Lower leg and shoe in one piece, for a toy pilot who sits with his legs stretched out in a shallow hull. Both sides use the same piece: 40,000 a year.

Datum is the knee's axis; forward is toward the foot, up is toward the toes. The thigh ends in a tongue 2.6 thick and 3 in radius. It has a 3.0 eye, open forward through a 2.4 throat that may spread by 0.2 in all. Assembly can be done with the knee bent 90°. The thigh's end face is 3.3 behind the axis and 6 high; the knee must stop straight against it and hold other poses by friction. In the hull, a ridge stands 17.5 ahead, up to 3.9 above the axis. Over it the front wall is 21.3 ahead. The legs' middle planes are 9.2 apart.

The hull decides the shoe. The heel ends at 17.2, 0.3 short of the ridge. Above the ridge there is more room, so the sole slopes forward and the toe reaches 19.8, still 1.5 mm from the wall.

At the knee a fork 2.8 wide takes the tongue. Its pin is 3.08 across, tight in the 3.0 eye, with flats 2.6 apart that line up with the throat only when the knee is bent 90°. Straightened, the throat would have to spread by 0.68 to let the pin go, so a light pull doesn't free it. Toes forced up against the stop may still lever it out: they are 19.8 ahead and the stop is at most 3 above the axis, which presses the pin into the throat with over six times the force. The slot reaches 3.3 ahead of the axis and clears the tongue's round end. Above the axis the fork keeps a square corner that meets the thigh's end face and stops the leg straight; below, it is cut away so that the knee can bend.

The leg is 8.2 wide, which leaves 1 mm between the two. It is ABS, injection moulded and hollowed from below to 1.5 mm walls, with a slide for the sole. Between slot and hollow 1.2 mm is left. The fork's cheeks are 2.7 thick, and the shoe is solid, up to 3.9 thick: it sets the cooling time and may show sink marks.

The model, in CadQuery:

```python
"""Shin. With its shoe. The square corner over the knee stops it straight.
The origin is on the knee's axis; the foot lies toward -x, and the toes point to +z."""

import math

import cadquery as cq

GRID = 15
HALF = GRID / 2
TIGHT = 0.08  # the pin is so much larger than the eye that grips it
WALL = 1.5
DRAFT = 0.6
JOINT_D = 3  # the eye in the thigh's tongue
JOINT_GAP = 0.1
PIN_FLATS = 2.6  # the pin goes in by two flats, for which each jaw opens by only 0.1
KNEE_ENTRY = -90
LEG_W, LEG_T, THIGH_END, THIGH_L = 8.2, 6, 16.9, 20.2
KNEE_TONGUE_T = 2.6
SHIN_L, TOE_L, TOE_H, FOOT_T = 17.2, 19.8, 10.6, 3.4


def drafted(x0, x1, width, taper=DRAFT):
    """A tall bar from x0 to x1, whose sides have their draft from the parting at z = 0."""
    inset = GRID * math.tan(math.radians(taper))
    upper = (
        cq.Workplane("XY", origin=((x0 + x1) / 2, 0, 0))
        .rect(x1 - x0, width)
        .workplane(offset=GRID)
        .rect(x1 - x0 - 2 * inset, width - 2 * inset)
        .loft(ruled=True)
    )
    return upper.union(upper.mirror("XY"))


def coring(x0, x1, width, roof):
    # A pocket in a limb's underside, which opens out downward
    spread = HALF * math.tan(math.radians(DRAFT))
    return (
        cq.Workplane("XY", origin=((x0 + x1) / 2, 0, roof - HALF))
        .rect(x1 - x0 + 2 * spread, width + 2 * spread)
        .workplane(offset=HALF)
        .rect(x1 - x0, width)
        .loft(ruled=True)
    )


def fork(limb, gap, depth, entry):
    """The limb with a slot for a tongue, and a pin across it at the origin, whose flats lie along the tongue at the entry angle."""
    flats = cq.Workplane("XY").box(2 * JOINT_D, 2 * gap, PIN_FLATS).rotate((0, 0, 0), (0, -1, 0), entry)
    pin = (
        cq.Workplane("XZ")
        .circle((JOINT_D + TIGHT) / 2)
        .extrude(gap / 2 + 0.5, both=True)
        .intersect(flats)
    )
    return limb.cut(drafted(-depth, HALF, gap, -DRAFT)).union(pin)


def leg_coring(start, end):
    return coring(-end, -start, LEG_W - 2 * WALL, LEG_T / 2 - WALL)


SHIN_CORING = (LEG_T / 2 + WALL, SHIN_L - WALL)

top, knee = LEG_T / 2, THIGH_L - THIGH_END
# The round of the knee ends at this share of the line from (0, -top) to (knee, 0)
share = 2 * top**2 / (knee**2 + top**2)
shin = (
    cq.Workplane("XZ")
    .moveTo(0, -top)
    .threePointArc((top * math.sqrt(0.5), -top * math.sqrt(0.5)), (knee * share, top * (share - 1)))
    .lineTo(knee, 0)
    .lineTo(knee, top)
    .lineTo(FOOT_T - SHIN_L - 1, top)
    .lineTo(FOOT_T - TOE_L, TOE_H)
    .lineTo(-TOE_L, TOE_H)
    .lineTo(-TOE_L, TOE_H - 2.4)
    .lineTo(-SHIN_L, top + 1)
    .lineTo(-SHIN_L, -top)
    .close()
    .extrude(LEG_W, both=True)
    .intersect(drafted(-2 * SHIN_L, HALF, LEG_W))
    .cut(leg_coring(*SHIN_CORING))
)

result = fork(shin, KNEE_TONGUE_T + 2 * JOINT_GAP, knee, KNEE_ENTRY)
```
